Design the rod that carries a cylinder's push out to the customer's tool. Zero is the seat in the piston, positive outward.

At zero the piston has a 12 mm pilot, 1 mm deep, and behind it an M8 x 1 thread 11 mm long. With the rod in, a 12.03 mm bush spans 27 to 35 mm, the wiper ends at 39.9 mm and the mounting face is at 40.5 mm. From there the rod moves out 25 mm. The seals' free lips measure 11.4 mm, and they are slid on over the outer end.

That end needs an M10 x 1.25 external thread with room for a 5 mm nut and the tool, and the fitter must be able to hold the rod with a spanner. Nothing may pass 75 mm.

Expect 1,257 N of push and 3.8 kN blows at the stops, in damp workshops. 5,000 a year.

Damp air and running seals call for a corrosion-resistant, smooth shank, so the rod is free-cutting 303 stainless steel. It is turned and threaded at both ends, milled for the flats, and its shank ground to 11.97 mm.

The inner spigot is 10.9 mm long, just inside the piston's thread. Its weakest section is the 6.6 mm relief, 34 mm². Tightened to 8 N m, it carries about 5 kN, or 146 MPa, and that preload exceeds the 3.8 kN blow, so the shoulder stays shut.

The shank ends at 48.5 mm and the M10 thread at 63.5 mm. Two flats, 10 mm across, take a spanner. They run out at 20° and end at 41.3 mm, which keeps them 1.4 mm ahead of the wiper when the rod is in.

The same 20° taper at the shank's end starts at 11.1 mm, below the lips' 11.4 mm, so the seals climb onto the shank without being cut.

The model, in FreeCAD:

```python
"""Piston rod. Z = 0 at the shoulder that bears on the piston"""

import math
import FreeCAD as App
import Part
from FreeCAD import Vector

LENGTH = 55
ROD_D = 12
ROD_PLAY = 0.03  # f7
ROD_STANDOUT = 8  # body to shoulder, retracted; keeps the flats' run-outs ahead of the wiper
ROD_THREAD = 10
ROD_THREAD_L = 15
ROD_RELIEF_D, ROD_RELIEF_W = 8.2, 2.2
SPIGOT_THREAD = 8
SPIGOT_RELIEF_D, SPIGOT_RELIEF_W = 6.6, 1.6
FLATS_AF, FLATS_L = 10, 4.5  # for a 10 mm spanner
ROD_LEAD_L, ROD_LEAD_ANGLE = 1.2, 20  # lead-in for the rod seal; the flats run out at the same angle
FLATS_BLEND_R = 4  # from flat to run-out
PISTON_L = 9.5
PILOT_DEPTH = 1
HUB_L = 2.5
SPIGOT_L = HUB_L + PISTON_L - PILOT_DEPTH - 0.1  # it ends inside the hub
BUFFER_PROUD = 1
FLOOR_Z = 5  # the rear wall takes the piston's strike on every return stroke
PISTON_Z = FLOOR_Z + BUFFER_PROUD
CHAMFER = 0.3
SHOULDER_Z = PISTON_Z + PISTON_L - PILOT_DEPTH
SHANK_L = LENGTH + ROD_STANDOUT - SHOULDER_Z
ROD_LEAD = math.tan(math.radians(ROD_LEAD_ANGLE))


def half_section(points):
    """A closed outline of (radius, z) in the XZ plane, to be revolved about Z."""
    outline = [Vector(r, 0, z) for r, z in points]
    return Part.Face(Part.makePolygon(outline + outline[:1]))


shank, spigot, stud = (ROD_D - ROD_PLAY) / 2, SPIGOT_THREAD / 2, ROD_THREAD / 2
spigot_neck, stud_neck, tip = SPIGOT_RELIEF_D / 2, ROD_RELIEF_D / 2, SHANK_L + ROD_THREAD_L
spigot_lead, stud_lead = spigot - spigot_neck, stud - stud_neck
rod = half_section([
    (0, -SPIGOT_L), (spigot_neck, -SPIGOT_L), (spigot, spigot_lead - SPIGOT_L),
    (spigot, -SPIGOT_RELIEF_W), (spigot_neck, -SPIGOT_RELIEF_W), (spigot_neck, 0),
    (shank - CHAMFER, 0), (shank, CHAMFER), (shank, SHANK_L - ROD_LEAD_L),
    (shank - ROD_LEAD_L * ROD_LEAD, SHANK_L),
    (stud_neck, SHANK_L), (stud_neck, SHANK_L + ROD_RELIEF_W), (stud, SHANK_L + ROD_RELIEF_W),
    (stud, tip - stud_lead), (stud_neck, tip), (0, tip)]).revolve(Vector(0, 0, 0), Vector(0, 0, 1), 360)

# Spanner flats, with run-outs that lift the seal's lips onto the shank
flat, clear = FLATS_AF / 2, ROD_D / 2 + 1
y = -ROD_D / 2
angle = math.radians(ROD_LEAD_ANGLE)
blend_centre = Vector(flat + FLATS_BLEND_R, y, SHANK_L - FLATS_L + FLATS_BLEND_R * math.tan(angle / 2))
blend_start, blend_mid, blend_end = [
    blend_centre - Vector(math.cos(a), 0, math.sin(a)) * FLATS_BLEND_R for a in (0, angle / 2, angle)]
run_out_end = Vector(clear, y, SHANK_L - FLATS_L - (clear - flat) / ROD_LEAD)
top_outer, top_inner = Vector(clear, y, SHANK_L), Vector(flat, y, SHANK_L)
flats = Part.Wire([
    Part.LineSegment(top_inner, blend_start).toShape(),
    Part.Arc(blend_start, blend_mid, blend_end).toShape(),
    Part.LineSegment(blend_end, run_out_end).toShape(),
    Part.LineSegment(run_out_end, top_outer).toShape(),
    Part.LineSegment(top_outer, top_inner).toShape()])
cutter = Part.Face(flats).extrude(Vector(0, ROD_D, 0))
rod = rod.cut(cutter).cut(cutter.mirror(Vector(0, 0, 0), Vector(1, 0, 0)))

result = rod
Part.show(result)
```
